When a pole of our 400 V switch opens, its knives draw an arc. Packs of four splitter plates must pull that arc in, divide it and cool it. Design the plate; we need 6,400 a year.

Datums are the rotor's axis and the pole's middle. The plates of a pack stand radially, 6° apart. Two knife pairs sweep through them, centred 33 mm either side of the middle. Each pair is 34 mm wide over its blade, and its corners reach a radius of 57.6 mm.

Two fibre cheeks, 1.5 mm thick with their inner faces 112 mm apart, tie the pack together. For each plate they have a slot of 12.1 x 1.6 mm, its length along the radius and centred at 60 mm. The housing leaves radii from 45 to 73 mm, and 59 mm either side of the middle. The pack must be rigid before it goes in.

An arc is drawn toward steel, so the plate is mild steel, 1.5 mm thick and zinc plated against rust. At 6° apart the plates leave 3.3 mm of air at their inner edge and 6 mm at the outer.

The plate spans radii of 46 to 72 mm. Two notches, 37 mm wide and 59 mm deep from the axis, let the knives through with 1.5 mm at each side and 1.4 mm beyond their corners. Each notch runs on into a vee that ends at 65 mm. The steel closes in there, which draws the arc off the knives and into the plate.

A 12 mm tab at each end passes through a cheek. The blank's tab stands out by 1.4 mm and is spread to a head 14 mm wide and 1.2 mm high. That locks the pack without screws and stays within the housing's 59 mm.

The outline is laser cut and tumbled.

The model, in CadQuery:

```python
"""Arc plate. A splitter plate; y is the distance from the rotor's axis. A tab at each end passes through a cheek, and is spread over it."""

import cadquery as cq

KNIFE_T = 8
BLADE_X = 33
BLADE_T = 18
CHUTE_R = (46, 72)
CHUTE_NOTCH = 59
CHUTE_VEE = (10, 6)
CHUTE_HALF = 56
CHUTE_T = 1.5
CHUTE_TAB_R = 60
CHUTE_TAB = 12
CHUTE_STAKE = (14, 1.2)

staked = True

notch, tab_end = (BLADE_T + 2 * KNIFE_T + 3, 2 * (CHUTE_NOTCH - CHUTE_R[0])), CHUTE_HALF + CHUTE_T
wide, high = CHUTE_STAKE if staked else (CHUTE_TAB, CHUTE_STAKE[0] * CHUTE_STAKE[1] / CHUTE_TAB)

plate = cq.Workplane("XY", origin=(0, sum(CHUTE_R) / 2, 0)).box(2 * CHUTE_HALF, CHUTE_R[1] - CHUTE_R[0], CHUTE_T)
tabs = cq.Workplane("XY", origin=(0, CHUTE_TAB_R, 0)).box(2 * tab_end, CHUTE_TAB, CHUTE_T)
p = plate.union(tabs)

for x in (-tab_end - high / 2, tab_end + high / 2):
    p = p.union(cq.Workplane("XY", origin=(x, CHUTE_TAB_R, 0)).box(high, wide, CHUTE_T))

for x in (-BLADE_X, BLADE_X):
    p = p.cut(
        cq.Workplane("XY", origin=(x, CHUTE_R[0], 0))
        .box(*notch, 4 * CHUTE_T)
        .edges("|Z")
        .fillet(1)
    )
    p = p.cut(
        cq.Workplane("XY", origin=(x, CHUTE_NOTCH, 0))
        .polyline([(-CHUTE_VEE[0], -1), (CHUTE_VEE[0], -1), (0, CHUTE_VEE[1])])
        .close()
        .extrude(2 * CHUTE_T, both=True)
    )

result = p
```
